Joins the reducer at a robot's waist to the casting that turns above it. Heights are from the reducer's output face, on the waist axis.

- Output: 62 mm across, 3 mm proud of its fixed 74 mm housing, eight M4 on a 46 mm circle. A hollow 26 mm shaft stands 1 mm proud and spins at 3,750 rpm.
- Casting above: rests at +7 mm in a 136 mm seat; six M5 screws from below on a 118 mm circle; a 4 mm dowel 59 mm behind the axis sets its angle.
- Loose stop ring: 95.6 mm inside, 107.6 mm outside, top at −10.3 mm. It turns round the reducer and must not climb off.
- Reducer's own screw heads: 5.5 mm, on an 84 mm circle, up to −8 mm.
- Cable tube: on the axis from above, its collar resting at +7 mm. Press diameter 20.85 mm for 4.2 mm under the collar, 20.6 mm further down.
- Cable bracket: one M4 screw, 36 mm to the right.

Peak torque is 50 N m. Quantity 1,000 a year.

Every main feature is round and shares one axis, so the hub is turned from a sawn 6061-T6 disc, with pilot, rim and bore in one chucking, and then drilled.

The disc is 135.88 mm across and 9 mm thick. A pilot 2 mm deep centres it on the output. At 50 N m each of the eight M4 screws carries 50 / 0.023 / 8 = 272 N by friction.

A rim hangs from the underside, 97.6 mm inside and 105.6 mm outside, down to −9.4 mm. It covers 4 mm of the ring's width with 0.9 mm of air, so the ring turns but cannot lift. It passes 4 mm outside the reducer's screw heads.

Round the spinning shaft the bore opens to 29 mm for 1.5 mm of height. Above that the bore is 20.8 mm for 5.5 mm. Less the chamfer at its top, 4.2 − 0.5 = 3.7 mm of it grips the cable tube.

The part in CadQuery (millimetres):

```python
"""Waist hub. Heights are from the bench: the reducer's output face lies at z = 109. x runs forward, y to the left, z up."""

import cadquery as cq

LEAD_IN = 0.5
PILOT = 2
HUB_FIT = 0.12
PIN_FIT = 0.02  # the hole that keeps an m6 pin is reamed this much under size
CLEAR = {2.5: 2.9, 3: 3.4, 4: 4.5, 5: 5.5, 8: 9}
MOUTH = 0.3  # chamfer of a reamed hole
DOWEL = (4, 12)

# sealed strain wave reducer with crossed roller bearing, hollow size 20, 100 to 1, 40 N m
OD, FACE, SHAFT = 95, 19, 26
OUT_D, OUT_PCD, OUT_N = 62, 46, 8

DECK_Z = 86
WAIST_SEAT = 90
STOP_RING_D = OD + 0.6
STOP_RING_OD = 107.6
STOP_RING_T = 12
STOP_RING_Z = DECK_Z + 0.6
WAIST_FACE = WAIST_SEAT + FACE
HUB_D, HUB_TOP, HUB_DOWEL, POST_SPOT = 136, 116, (-59, 0), (0, -36)
HUB_SCREWS_PCD, HUB_SCREWS_N = 118, 6
WAIST_LINER = (20.8, 19, 81)

RIM_Z = STOP_RING_Z + STOP_RING_T + 1  # it hangs over the stop ring and keeps it on its track
HUB_Z = WAIST_FACE - PILOT
STEP_Z = WAIST_FACE + 1.5

rim_r = (STOP_RING_OD - 2) / 2
hub_r = (HUB_D - HUB_FIT) / 2
rim_bore_r = (STOP_RING_D + 2) / 2
pilot_r = OUT_D / 2
shaft_r = (SHAFT + 3) / 2
liner_r = WAIST_LINER[0] / 2

# The steps as points (radius, z), with every outer corner chamfered.
outside = [
    (rim_r - LEAD_IN, RIM_Z),
    (rim_r, RIM_Z + LEAD_IN),
    (rim_r, HUB_Z),
    (hub_r - LEAD_IN, HUB_Z),
    (hub_r, HUB_Z + LEAD_IN),
    (hub_r, HUB_TOP - LEAD_IN),
    (hub_r - LEAD_IN, HUB_TOP),
]
bore = [
    (rim_bore_r + LEAD_IN, RIM_Z),
    (rim_bore_r, RIM_Z + LEAD_IN),
    (rim_bore_r, HUB_Z),
    (pilot_r + LEAD_IN, HUB_Z),
    (pilot_r, HUB_Z + LEAD_IN),
    (pilot_r, WAIST_FACE),
    (shaft_r + LEAD_IN, WAIST_FACE),
    (shaft_r, WAIST_FACE + LEAD_IN),
    (shaft_r, STEP_Z),
    (liner_r + LEAD_IN, STEP_Z),
    (liner_r, STEP_Z + LEAD_IN),
    (liner_r, HUB_TOP - LEAD_IN),
    (liner_r + LEAD_IN, HUB_TOP),
]

hub = (
    cq.Workplane("XZ")
    .polyline(outside + bore[::-1])
    .close()
    .revolve(360, (0, 0), (0, 1))
)

dowel_d = DOWEL[0] - PIN_FIT
result = (
    hub.faces(">Z")
    .workplane(origin=(0, 0, HUB_TOP))
    # output screws
    .polarArray(OUT_PCD / 2, 180 / OUT_N, 360, OUT_N)
    .hole(CLEAR[4])
    # shoulder screws
    .polarArray(HUB_SCREWS_PCD / 2, 180 / HUB_SCREWS_N, 360, HUB_SCREWS_N)
    .hole(CLEAR[5])
    # dowel
    .pushPoints([HUB_DOWEL])
    .cskHole(dowel_d, dowel_d + 2 * MOUTH, 90)
    # tie post
    .pushPoints([POST_SPOT])
    .hole(4)
)
```
